The fixed half of a small brushless motor stands on a quadcopter's arm and carries bearings and stator. Heights are from the arm's top face.

Four M3 screws come up through the arm to height 4.0, at radius 8 mm (45° and 225°) and 9.5 mm (135° and 315°). Two ball bearings, 4 x 9 x 4, occupy heights 0 to 4 and 8.6 to 12.6. Thrust, 8.9 N at most, pulls the lower one upward. The stator has an 11 mm bore, starts at height 6.8 and is 5 mm high; it is bonded on and reacts 0.1 N m. Its windings hang down to height 5.0, out to about 10 mm radius. The rotor's ring, 27.8 mm across, turns above height 6.0.

Three 1.5 mm leads leave along the arm. The motor runs hot, perhaps 60 K above the workshop, and needs air. Quantity: 8,000 a year.

Both bearings must share one axis, so I turn the base from 6061-T6 aluminium, with both seats cut in one chucking. Vents and threads are milled afterwards.

The seats are 8.988 mm, 0.012 under the bearing. At 60 K the aluminium outgrows the steel by about 0.006 mm, so a bearing of full size stays tight. But a standard one may measure only 8.992 mm: its grip is 0.004 mm cold, and at 60 K it is 0.002 mm loose. Both bearings must therefore be pressed in with a thin film of retaining compound on the seat, kept away from the balls. Between the seats the bore drops to 8 mm, and that shoulder takes the thrust from the lower bearing.

The tube is 10.96 mm outside, which leaves a thin bond gap in the stator. A 12.4 mm step sets the stator's height.

The floor is 3.8 mm thick and tapped through. The screws end 0.2 mm above it, 1 mm below the windings. Around it, a cup 25.2 mm wide gives the windings room, and its rim stops at 5.6 mm, 0.4 mm under the rotor. Four vents, 7 mm wide, are cut through the floor for air, and the leads leave by one of them.

CAD program (CadQuery, mm):

```python
"""Motor base."""

import math
import cadquery as cq

MOTOR_HOLES = [(r * math.cos(math.radians(a)), r * math.sin(math.radians(a))) for r, a in ((8, 45), (9.5, 135), (8, 225), (9.5, 315))]  # the 16 x 19 M3 motor cross
BASE_D, FOOT_D, FOOT_CHAMFER, BASE_H, BASE_FLOOR, BASE_CUP = 27.4, 26.4, 1, 5.6, 3.8, 25.2
VENT_W, VENT_R, VENT_H = 7, 10.6, 4
TUBE_D, TUBE_SHOULDER, TUBE_H, TUBE_BORE = 10.96, 12.4, 12.6, 8
BEARING_D = 9
BEARING_W = 4
BEARING_SEAT = BEARING_D - 0.012  # a full-size bearing is still tight when the base is hot; retaining compound holds a smaller one
STATOR_H = 6.8


def turned(profile):
    """A half section (radius, z), revolved about z."""
    return cq.Workplane("XZ").polyline(profile).close().revolve(360, (0, 0, 0), (0, 1, 0))


upper = TUBE_H - BEARING_W
base = turned([(BEARING_SEAT / 2 + 0.2, 0), (FOOT_D / 2 - FOOT_CHAMFER, 0), (FOOT_D / 2, FOOT_CHAMFER), (FOOT_D / 2, VENT_H), (BASE_D / 2, VENT_H), (BASE_D / 2, BASE_H),
               (BASE_CUP / 2, BASE_H), (BASE_CUP / 2, BASE_FLOOR), (TUBE_SHOULDER / 2, BASE_FLOOR), (TUBE_SHOULDER / 2, STATOR_H), (TUBE_D / 2, STATOR_H),
               (TUBE_D / 2, TUBE_H - 0.3), (TUBE_D / 2 - 0.3, TUBE_H), (BEARING_SEAT / 2 + 0.2, TUBE_H), (BEARING_SEAT / 2, TUBE_H - 0.2), (BEARING_SEAT / 2, upper),
               (TUBE_BORE / 2, upper), (TUBE_BORE / 2, BEARING_W), (BEARING_SEAT / 2, BEARING_W), (BEARING_SEAT / 2, 0.2)])

# four vents; the leads leave by the one that looks along the arm
vents = cq.Workplane("XY").polarArray(VENT_R + VENT_W / 2, 0, 360, 4).slot2D(2 * VENT_W, VENT_W).extrude(VENT_H)
holes = cq.Workplane("XY").pushPoints(MOTOR_HOLES).circle(1.5).extrude(BASE_FLOOR)

result = base.cut(vents).cut(holes)
```
